One carrier joins the electrics and two plastic half-shells to the mast of a therapy machine. Positions are (across, up) in mm, from the centre line and the column's top.

- Mast and beam: M5 at (0, 60), (0, 280), (±320, 350).
- Shell fixings, M4: (±373, 398), (±364, 398), (±354.5, 230), (±346, 233), (±270, 300), (±195, 140).
- Power supply, 0.5 kg: M3 at (131, 250), (209, 250).
- Circuit board, held 8 mm off: six M3 points, three across at 60 and two up at 80, centred on (−170, 235).
- Drip tray: six 4 mm rivets, 130 apart, 315 up.
- Earth screw M4 at (90, 130), bonded to the mast and the supply.
- Stay 5 mm inside the housing's outline: (±388, 415), (±388, 380), (±379, 380), (±379, 258), (±352, 172), (±280, 108), (±82, 20), (±82, −15), open at the bottom.
- Dry, indoors; 200 a year.

All the fixings lie in one plane and the loads are small, so a flat plate does the job without a bend. I cut it by laser from 2 mm galvanised steel. The outline and all 31 holes come from one cut, and nothing has to be marked out.

Bare zinc matters more than strength. It resists rust without paint, so the earth screw and the supply both meet conducting metal. A painted plate would need masking at each of them.

The plate is 760 mm wide and 387 mm high, and its edge follows the housing's taper. Screws pass through clearance holes of 5.5, 4.5 and 3.4 mm, which take up the tolerance of the plastic shells. The board's six holes are 4.2 mm, for self-clinching standoffs. These press into the sheet and leave no loose nuts behind the board. The tray's rivets get 4.1 mm.

CAD program (CadQuery, mm):

```python
"""Panel."""

import cadquery as cq

CLEARANCE = {3: 3.4, 4: 4.5, 5: 5.5, 6: 6.6, 8: 9}
SEAM_X = -10
BAND_HALF = 388
FLANK = [(379, 470, 40), (379, 258, 110), (352, 172, 70), (280, 108, 200), (82, 20, 20), (82, -70, 40)]
TOP_SCREW_Z = 398
LOW_SCREW_ALONG = 34
FACE_SCREWS = [(-270, 300), (270, 300)]
BACK_SCREWS = [(-195, 140), (195, 140)]
MAST_FOOT_T = 10
MAST_L = 320
BEAM_H = 40
BEAM_TOP = MAST_FOOT_T + MAST_L + BEAM_H
PANEL_T = 2
PANEL_HALF = [(380, 407, 3), (380, 390, 3), (371, 390), (371, 260, 20), (346, 178, 20), (275, 116, 20), (50, 20, 10)]
PANEL_BOLTS = [(-320, BEAM_TOP - BEAM_H / 2), (320, BEAM_TOP - BEAM_H / 2), (0, 60), (0, 280)]
SHELL_BLOCK_BOLTS = (-15, -24)
SUPPLY_AT = (170, 250)
SUPPLY_BOLTS = [(-39, 0), (39, 0)]
BOARD_AT = (-170, 235)
BOARD_HOLES = [(x, y) for x in (-60, 0, 60) for y in (-40, 40)]
TRAY_Z = 305
TRAY_RIVETS, TRAY_RIVET_D = [(y, TRAY_Z + 10) for y in range(-325, 326, 130)], 4
EARTH_AT = (90, 130)
FORE = (1, 0, 0)


def on_flank(facet, along, hand=-1):
    """A place on the housing's seam, so far down one facet of its flank."""
    a, b = (cq.Vector(SEAM_X, hand * p[0], p[1]) for p in FLANK[facet:facet + 2])
    down = (b - a).normalized()
    return cq.Plane(a + down * along, FORE, (0, -hand * down.z, hand * down.y))


SHELL_SEATS = [
    *(cq.Plane((SEAM_X, hand * BAND_HALF, TOP_SCREW_Z), FORE, (0, hand, 0)) for hand in (-1, 1)),
    *(on_flank(1, LOW_SCREW_ALONG, hand) for hand in (-1, 1)),
]


def mirrored(half, across=1):
    """Corners with their mirror image; across is the coordinate that changes sign."""
    other = [tuple(-v if k == across else v for k, v in enumerate(corner)) for corner in reversed(half) if corner[across]]
    return half + other


def shell_block_bolts():
    """Where the shell blocks meet the panel, as (y, z)."""
    return [seat.toWorldCoords((0, 0, z)).toTuple()[1:] for seat in SHELL_SEATS for z in SHELL_BLOCK_BOLTS]


corners = mirrored(PANEL_HALF, 0)
part = cq.Workplane("XY").polyline([corner[:2] for corner in corners]).close().extrude(PANEL_T)
for u, v, *radius in corners:
    if radius:
        part = part.edges("|Z").edges(cq.selectors.NearestToPointSelector((u, v, PANEL_T / 2))).fillet(radius[0])

result = (
    part.faces(">Z").workplane(origin=(0, 0, PANEL_T))
    .pushPoints(PANEL_BOLTS).hole(CLEARANCE[5])
    .pushPoints([*shell_block_bolts(), *FACE_SCREWS, *BACK_SCREWS, EARTH_AT]).hole(CLEARANCE[4])
    .pushPoints(TRAY_RIVETS).hole(TRAY_RIVET_D + 0.1)
    .pushPoints([(SUPPLY_AT[0] + x, SUPPLY_AT[1] + y) for x, y in SUPPLY_BOLTS]).hole(CLEARANCE[3])
    .pushPoints([(BOARD_AT[0] + x, BOARD_AT[1] + y) for x, y in BOARD_HOLES]).hole(4.2)  # M3 self-clinching standoffs
)
```
